The carriage of an XY stage, 39 kg with its load, floats on this piece, 10 µm above lapped granite. Datum: centre of its underside, x along the bridge.

The bridge passes above at z 25, with flanks at y ±98. Two upright plates, 250 long and 36 thick, stand at z 22; their inner faces must lie at y ±98 within microns, as they guide on the flanks. Each is held by M5 screws at x 0, ±117, y ±127, and 8 mm dowels at x ±60, y ±126.

Air at 5.5 bar enters at (106, 112) and must reach both plates at x ±64, ±106, y ±112. Vacuum, −0.75 bar, enters at (27.5, 119). O-rings 4.5 × 1 seal the ports. Bought orifices: 3 × 3, bore 0.1.

Adding 20 kg may lower it by 1 µm. Stay within x ±145, y ±138. 40 a year.

A light carriage on air alone would be soft, so vacuum has to load the film. A pocket 182 × 180 mm and 0.5 mm deep pulls 2.4 kN at 0.75 bar. The extra 20 kg adds only 8% to that; the sink is to be measured. Twelve orifices feed the land round the pocket.

The plate is 250 × 268 × 22 mm, milled from 6061-T6, hard anodised and lapped underneath. On top a land 2 mm high and 196 mm wide runs under the bridge with 1 mm to spare. Its lapped edges locate the upright plates at y ±98, which screws and dowels alone couldn't do to microns.

Air runs in gun-drilled passages of 4.2 mm, plugged at their mouths. The cross passages lie at z 15 and the lengthwise ones at z 9, so vacuum passes under air with 1.8 mm of metal between. Where air must change level, the orifices' own feed holes join the two.

CAD program (build123d, mm):

```python
"""Puck. A pressurised land round a vacuum pocket, on z = 0."""

from build123d import *

UP = (0, 0, 1)
DOWN = (0, 0, -1)
RIGHT = (1, 0, 0)
BACK = (0, 1, 0)
BOTH = (-1, 1)
STANDING = (Align.CENTER, Align.CENTER, Align.MIN)
PITCH = {3: 0.5, 4: 0.7, 5: 0.8, 6: 1, 8: 1.25, 10: 1.5, 12: 1.75}
RELIEF = 0.5  # depth of the vacuum pocket
GALLERY_D, PLUG_THREAD, RISER_D = 4.2, 6.5, 4  # the gallery is the core hole of its M5 plug
RESTRICTOR_L = 3
RESTRICTOR_SEAT_D = 3.05
RESTRICTOR_SUNK = 0.1
FEED_D = 2.5
RING_SEAT_D = 6.8
RING_SEAT_DEPTH = 0.75
BRIDGE_W = 196
TABLE_W = 250
TABLE_D = 268
PUCK_T = 22
CARRIAGE_BEVEL = 0.4
CARRIAGE_CORNER = 1
SIDE_SCREWS = (-117, 0, 117)
SIDE_SCREW_Y = 127
LAND_L, LAND_T = 240, 2  # on top: the upright plates bear on its lapped edges, which set both guide films
PLATE_DOWEL_D, PLATE_DOWEL_L, PLATE_DOWEL_X, PLATE_DOWEL_Y = 8, 20, 60, 126  # two in each joint hold the plate against that edge
PUCK_POCKET_W, PUCK_POCKET_D, PUCK_POCKET_R = 182, 180, 12
PUCK_AIR_X, PUCK_VACUUM_X, PUCK_LOW_H, PUCK_CROSS_Y, PUCK_CROSS_H = 108, 27.5, 9, 112, 15
PUCK_JET_X, PUCK_JET_Y = 45, 38
SIDE_PAD_L = 80
SIDE_JET_X = 21
VACUUM_RISER_Y = 119
RISER_XS = [i * (TABLE_W - SIDE_PAD_L) / 2 + k * SIDE_JET_X for i in BOTH for k in BOTH]
PUCK_GALLERIES = [
    *[((i * PUCK_AIR_X, -TABLE_D / 2, PUCK_LOW_H), BACK, TABLE_D / 2 + PUCK_CROSS_Y + 3) for i in BOTH],
    *[((i * PUCK_VACUUM_X, -TABLE_D / 2, PUCK_LOW_H), BACK, TABLE_D / 2 + VACUUM_RISER_Y + 3) for i in BOTH],
    *[((-TABLE_W / 2, j * PUCK_CROSS_Y, PUCK_CROSS_H), RIGHT, TABLE_W / 2 + PUCK_AIR_X + 3) for j in BOTH],
]
PUCK_JETS = [
    *[((i * x, j * PUCK_CROSS_Y, 0), PUCK_CROSS_H) for x in (PUCK_JET_X, PUCK_AIR_X) for i in BOTH for j in BOTH],
    *[((i * PUCK_AIR_X, j * PUCK_JET_Y, 0), PUCK_LOW_H) for i in BOTH for j in BOTH],
]
PUCK_PORTS = [*[(x, j * PUCK_CROSS_Y, PUCK_T) for x in RISER_XS for j in BOTH], (PUCK_VACUUM_X, VACUUM_RISER_Y, PUCK_T)]


def facing(point, way):
    """A place whose z axis points along way."""
    return Location(Plane(point, z_dir=way))


def step_drill(*steps):
    """The room of a stepped hole along +z, from (diameter, depth) of each step, the widest first."""
    corners, z = [(0, 0, 0)], 0
    for d, depth in steps:
        corners += [(d / 2, 0, z), (d / 2, 0, depth)]
        z = depth
    return Solid.revolve(Face(Wire.make_polygon([*corners, (0, 0, z)])), 360, Axis.Z)


def stepped(mouths, way, *steps):
    with Locations(*[facing(mouth, way) for mouth in mouths]):
        add(step_drill(*steps), mode=Mode.SUBTRACT)


def drilled(mouths, way, d, depth):
    stepped(mouths, way, (d, depth))


def tapped(mouths, way, size, depth):
    """The core hole goes three pitches past the thread."""
    stepped(mouths, way, (size, depth), (size - PITCH[size], depth + 3 * PITCH[size]))


def galleries(rows):
    add([facing(mouth, way) * step_drill((5, PLUG_THREAD), (GALLERY_D, length)) for mouth, way, length in rows], mode=Mode.SUBTRACT)


def restrictor_seats(jets, way):
    add([facing(mouth, way) * step_drill((RESTRICTOR_SEAT_D, RESTRICTOR_L + RESTRICTOR_SUNK), (FEED_D, depth)) for mouth, depth in jets], mode=Mode.SUBTRACT)


def sealed_ports(mouths, depth):
    """O-ring seats, each with a riser down to its gallery."""
    stepped(mouths, DOWN, (RING_SEAT_D, RING_SEAT_DEPTH), (RISER_D, depth))


PLATE_DOWELS = [(i * PLATE_DOWEL_X, j * PLATE_DOWEL_Y) for j in BOTH for i in BOTH]

with BuildPart() as puck:
    Box(TABLE_W, TABLE_D, PUCK_T, align=STANDING)
    chamfer(puck.edges().filter_by(Axis.Z), CARRIAGE_CORNER)
    chamfer(puck.edges().group_by(Axis.Z)[-1], CARRIAGE_BEVEL)
    Box(LAND_L, BRIDGE_W, PUCK_T + LAND_T, align=STANDING)
    chamfer(puck.edges().group_by(Axis.Z)[-1], CARRIAGE_BEVEL)
    with BuildSketch():
        RectangleRounded(PUCK_POCKET_W, PUCK_POCKET_D, PUCK_POCKET_R)
    extrude(amount=RELIEF, mode=Mode.SUBTRACT)
    galleries(PUCK_GALLERIES)
    restrictor_seats(PUCK_JETS, UP)
    drilled([(i * PUCK_VACUUM_X, 0, 0) for i in BOTH], UP, RISER_D, PUCK_LOW_H)
    sealed_ports(PUCK_PORTS[:-1], PUCK_T - PUCK_CROSS_H)
    sealed_ports(PUCK_PORTS[-1:], PUCK_T - PUCK_LOW_H)
    tapped([(x, j * SIDE_SCREW_Y, PUCK_T) for x in SIDE_SCREWS for j in BOTH], DOWN, 5, 12)
    drilled([(x, y, PUCK_T) for x, y in PLATE_DOWELS], DOWN, PLATE_DOWEL_D, PLATE_DOWEL_L / 2)

result = puck.part
```
